Cables on a handling arm are tied to flat combs. Each comb must stand off the link, so that cable ties can be passed round its teeth from behind.
- Comb: 6 mm thick acetal, with 4.5 mm holes 10 mm from its back edge.
- Links: flat steel walls, 5 mm thick on one link and 4 mm on the other, tapped M4. One kind of part must serve both.
- Screw: M4 x 20 with a button head 7.6 mm across. At least 3.5 mm of it must engage, and it must not stick out inside the link.
- At least 8 mm must stay free behind the comb.
- The load is the pull of a cable by hand.
- Each arm has four such combs on two screws each: 480 parts a year.

The screw sets the length. Of its 20 mm, the comb takes 6, and between 3.5 and 4 may stand in the thinner link's wall, so the part may be 10 to 10.5 mm long. Ten gives 4 mm of thread and more than the 8 mm of room for the ties.

A plain bush does the job. Its outside is 10 mm, a little more than the screw's head, so the acetal is squeezed between two similar faces and does not dish. The bore is 4.5 mm, like the comb's hole.

It is turned, drilled and parted off from 10 mm aluminium bar, with 0.5 mm chamfers at both ends. Being the same at both ends, it cannot be fitted the wrong way round.

The part in CadQuery (millimetres):

```python
"""Comb spacer."""

import cadquery as cq

CLEAR = {4: 4.5, 5: 5.5, 6: 6.6, 8: 9, 10: 11, 12: 13.5, 16: 17.5}
LEAD_IN = 0.5
COMB_SPACER = (10, CLEAR[4], 10)


def bush(outside, bore, length, c=LEAD_IN):
    return (
        cq.Workplane("XY")
        .circle(outside / 2)
        .circle(bore / 2)
        .extrude(length)
        .faces("<Z or >Z")
        .edges()
        .chamfer(c)
    )


result = bush(*COMB_SPACER)
```
